- A blue raised accent on the outside of a toy robot's right forearm; it also hides the seam there.
- Datum: x to the robot's left from its midline, y rear, z up from the floor, arm hanging.
- The arm's skin is a rounded tube, near an ellipse. From the seam it leans in by about 1.5° as a draft. Its x and y limits are −111 to −82 and −24 to 16 at z = 120; −109 to −73 and −22 to 19 at z = 135; −105 to −64 and −21 to 21 at z = 146; −99 to −60 and −20 to 21 at z = 160; −88 to −58 and −16 to 17 at z = 178.
- The seam of the arm's halves runs down the outside at y = 0.
- Two 2.9 mm holes lie on that seam, through a 2 mm wall. They are 16 mm apart about the point (−90, 0, 147), and their axes point outward and 19° up.
- The panel goes on after the arm is screwed shut.
- A child's nails and a 90 N pull must not lift it.
- Yearly need: 50,000.

Colour that can't wear off and a back that fits a curved arm both point to a moulding, here in blue ABS. The parting follows the arm's skin, and the pegs stand in line with the mould's opening.

The outline is a soft shield, about 40 mm long and 30 mm wide, and symmetrical about the seam that it covers. It stands 2.2 mm proud, with a 1.3 mm rounded rim so that nails slip off.

Two 2.8 mm pegs, 16 mm apart, drop into the holes on the seam and set place and angle. They reach 2 mm, the thickness of the wall, and have lead-ins of 0.4 mm.

The back leaves 0.05 mm for glue. Both halves of the arm must be glued, which shuts the arm for good. With glue on one half alone, 90 N at the free rim, 15 mm from the seam, would bend the 2.15 mm thick and 40 mm long panel there with 6 × 90 × 15 / (40 × 2.15²) = 44 MPa, about the yield of ABS, and the rim would lift. Glued on both halves, even a patch of 22 × 30 mm would see only 90 / 660 + 6 × 90 × 15 / (22 × 30²) = 0.55 MPa.

CAD program (CadQuery, mm):

```python
"""Right forearm panel, drawn as the left arm's and then mirrored; ARM and FOREARM_AT are the left arm's.
The result's origin is the point (-90, 0, 147) of the brief's datum. Z points outward along the holes' axes, X down the arm and Y to the robot's front."""

import math
import cadquery as cq

WALL = 2
DRAFT = 1.5  # of the arm's skin, from its seam
GLUE_GAP = 0.05
PEG = 2.8
LEAD = 0.4  # the lead-in of the pegs
PANEL_T = 2.2
RIM = 1.3
UPRIGHT = cq.Plane.named("ZX")
ARM = [(120, 82, 111, -24, 16, 2.2), (135, 73, 109, -22, 19, 2.2), (146, 64, 105, -21, 21, 2.2), (160, 60, 99, -20, 21, 2.1), (178, 58, 88, -16, 17, 2)]
FOREARM_AT, FOREARM_RISE, FOREARM_PEGS = (90, 0, 147), 19, [(-8, 0), (8, 0)]
FOREARM_PANEL = [(-21, 0), (-16, 12), (-2, 16), (12, 12), (20, 3), (20, -3), (12, -12), (-2, -16), (-16, -12)]


def sin(degrees):
    return math.sin(math.radians(degrees))


def cos(degrees):
    return math.cos(math.radians(degrees))


def tan(degrees):
    return math.tan(math.radians(degrees))


def flowing(corners, cut=0.25):
    """The points of a smooth outline within these corners."""
    for _ in range(2):
        corners = [tuple(a + (b - a) * t for a, b in zip(p, q)) for p, q in zip(corners, [*corners[1:], corners[0]]) for t in (cut, 1 - cut)]
    return [tuple((a + b) / 2 for a, b in zip(p, q)) for p, q in zip(corners[::2], corners[1::2])]


def spaced(points, count, step):
    """So many points at even steps along a finely drawn line; step(a, b) measures it."""
    run = [0]
    for a, b in zip(points, points[1:]):
        run.append(run[-1] + step(a, b))
    spots = []
    for k in range(1, count - 1):
        s = run[-1] * k / (count - 1)
        i = sum(r <= s for r in run) - 1
        t = (s - run[i]) / (run[i + 1] - run[i])
        spots.append([a + (b - a) * t for a, b in zip(points[i], points[i + 1])])
    return [points[0], *spots, points[-1]], run[-1]


def arch(x, y0, y1, high, n, slope):
    """Half an outline across X at x, from y1 over the height high to y0. n: 2 an ellipse, 3 full. It leans in by slope, the draft."""
    y, half = (y0 + y1) / 2, (y1 - y0) / 2
    lean = min(slope * abs(high), 0.6 * half)
    rise = [sin(k / 2) ** (2 / n) if 0 < k < 360 else 0 for k in range(361)]
    fine = [(x, y + (half - lean * r) * math.copysign(abs(cos(k / 2)) ** (2 / n), cos(k / 2)), high * r) for k, r in enumerate(rise)]
    points, long = spaced(fine, 13, math.dist)
    ways = [cq.Vector(0, -lean, way * high).normalized() * (long / 12) for way in (1, -1)]
    return cq.Edge.makeSpline([cq.Vector(*p) for p in points], tangents=ways, parameters=list(range(13)), scale=False)


def row_at(rows, x):
    """The row at x, on curves that pass through the given ones and never overshoot them."""
    rates = [[(v - u) / (b[0] - a[0]) for u, v in zip(a, b)] for a, b in zip(rows, rows[1:])]
    slopes = [rates[0], *([2 * p * q / (p + q) if p * q > 0 else 0 for p, q in zip(a, b)] for a, b in zip(rates, rates[1:])), rates[-1]]
    k = min(max(sum(r[0] <= x for r in rows) - 1, 0), len(rows) - 2)
    h = rows[k + 1][0] - rows[k][0]
    t = (x - rows[k][0]) / h
    return [(1 + 2 * t) * (1 - t) ** 2 * a + t * (1 - t) ** 2 * h * p + t * t * (3 - 2 * t) * b + t * t * (t - 1) * h * q for a, b, p, q in zip(rows[k], rows[k + 1], slopes[k], slopes[k + 1])]


def sections(rows, wall):
    """Rows at even steps, set in by wall."""
    x0, x1 = rows[0][0] - abs(wall) / 2, rows[-1][0] + abs(wall) / 2
    fine = []
    for k in range(361):
        x = x0 + (x1 - x0) * (1 - cos(k / 2)) / 2
        before, here, after = (row_at(rows, x + d) for d in (-2, 0, 2))
        sides = [here[i] + wall * math.hypot(1, (after[i] - before[i]) / 4) * (1 if i % 2 else -1) for i in range(1, 5)]
        fine.append((x, *sides, here[5]))
    return spaced(fine, 25, lambda a, b: math.hypot(b[0] - a[0], math.dist(a[1:5], b[1:5]) / 1.6))[0]


def lofted(rows, at, wall=0, draft=DRAFT):
    """A smooth solid along X of the plane at, parted on that plane, through rows (x, y0, y1, z0, z1, n) and set in by wall."""
    rows = sections(rows, wall)
    near = [(rows[max(k - 1, 0)], rows[min(k + 1, len(rows) - 1)]) for k in range(len(rows))]
    slopes = [tan(draft) * min(math.hypot(1, max(abs(b[1] - a[1]), abs(b[2] - a[2])) / (b[0] - a[0])), 4) for a, b in near]
    wires = [cq.Wire.assembleEdges([arch(*r[:3], high, r[5], slope) for high in (r[4], r[3])]) for r, slope in zip(rows, slopes)]
    return cq.Solid.makeLoft(wires).moved(cq.Location(at))


def skin_panel(outline, form, at, pegs, high=PANEL_T, rim=RIM, peg_long=WALL):
    """A raised panel on a sculpted skin, about Z of the plane at. form(wall) gives that skin, set in by wall."""
    local = lambda wall: form(wall).moved(cq.Location(at).inverse)

    def on_rim(edge):
        box = edge.BoundingBox()
        return box.zmin > 5 and box.ylen > 1

    # Rounds the rim where the upright sides meet the top
    panel = (
        cq.Workplane("XY")
        .spline(outline, periodic=True, makeWire=True)
        .extrude(100)
        .intersect(local(-high))
        .edges()
        .filter(on_rim)
        .sort(lambda e: -e.Length())
        .fillet(rim)
        .cut(local(-GLUE_GAP))
    )
    skin = local(0)
    for x, y in pegs:
        inside = cq.Edge.makeLine(cq.Vector(x, y, 0), cq.Vector(x, y, 100)).intersect(skin)
        foot = max(v.Z for v in inside.Vertices())
        peg = (
            cq.Workplane("XY", origin=(x, y, foot - peg_long))
            .circle(PEG / 2)
            .extrude(peg_long + high / 2)
            .faces("<Z")
            .chamfer(LEAD)
        )
        panel = panel.union(peg)
    return panel


forearm_at = cq.Plane(
    origin=FOREARM_AT,
    xDir=(sin(FOREARM_RISE), 0, -cos(FOREARM_RISE)),
    normal=(cos(FOREARM_RISE), 0, sin(FOREARM_RISE)),
)
left_forearm_panel = skin_panel(
    flowing(FOREARM_PANEL),
    lambda wall: lofted(ARM, UPRIGHT, wall, draft=DRAFT * (wall > -1)),
    forearm_at,
    FOREARM_PEGS,
)

result = left_forearm_panel.mirror("XZ")
```
